Each road wheel of a crawler's track turns between two of these hubs, one from each side. An M6 bolt draws them together.

- Wheel: two 6900 bearings (10 x 22 x 6 mm). Their inner rings lie from 0.5 to 6.5 mm each side of the track's middle.
- Side plates: 3 mm thick, inner faces 7 mm from the middle, holes 13.3 mm.
- Round the axle, the plate's edge has a radius of 31.5 mm. Stones strike it, so the hub must shield it.
- The chain's lugs pass at a radius of 41 mm.
- Towards the hull there are 18 mm from the plate's outer face, of which nut or bolt head takes 7.
- Load on one wheel: 490 N, from weight and chain pull.
- 192 a year, in wet grit.

One turned piece serves as axle, spacer and shield. Two of them meet in the middle of the track, so the bolt clamps metal on metal and doesn't squeeze the bearings.

From the middle outward, a 10 mm spigot carries one bearing. A 13 mm shoulder starts at 6.5 mm, holds the inner ring and fills the plate's hole. Outside the plate the hub spreads to 66 mm. That is 1.5 mm past the plate's edge round the axle, so a stone strikes the rim and not the thin plate, and it still clears the chain's lugs.

The rim is 1.5 mm thick and rises as a cone to 8 mm, where the bolt bears. Mud slides off it, and at least 3 mm remain to the hull.

The wheel's load bends the spigot little: 245 N x 3 mm on its 84 mm³ is 8.8 MPa. The bolt presses harder: drawn up to 6 kN, as is usual for a stainless M6, it puts about 150 MPa on the 39 mm² where the spigots meet. 6061-T6 yields at about 276 MPa, so it is enough.

The part in build123d (millimetres):

```python
"""Large cone."""

from build123d import *

HUB_W = 13
PLATE_GAP = 14
PLATE_T = 3
CONE_H = 8
LARGE_CONE_D = 66
CONE_TIP_D = 15


def outline(points, plane=Plane.XY):
    """A polygon. A third number rounds that corner; a negative one chamfers it."""
    with BuildSketch(plane) as shape:
        Polygon(*[p[:2] for p in points], align=None)
        for x, y, size in (p for p in points if len(p) > 2):
            corner = shape.vertices().sort_by_distance((x, y, 0))[0]
            fillet(corner, size) if size > 0 else chamfer(corner, -size)
    return shape.sketch


def turn(*points, mode=Mode.ADD):
    """Revolves a half section of (diameter, z) points about z."""
    revolve(outline([(p[0] / 2, *p[1:]) for p in points], Plane.XZ), Axis.Z, mode=mode)


def hub(*outside):
    """Its spigot carries one bearing and meets its twin's in the middle; z = 0 is the plate's outer face."""
    shoulder, end = HUB_W / 2 - PLATE_GAP / 2 - PLATE_T, -PLATE_GAP / 2 - PLATE_T
    with BuildPart() as piece:
        turn((6.2, end), (10, end, -0.3), (10, shoulder), (13, shoulder), (13, 0), *outside, (6.2, CONE_H))
    return piece.part


result = hub((LARGE_CONE_D, 0), (LARGE_CONE_D, 1.5), (CONE_TIP_D, CONE_H))
```
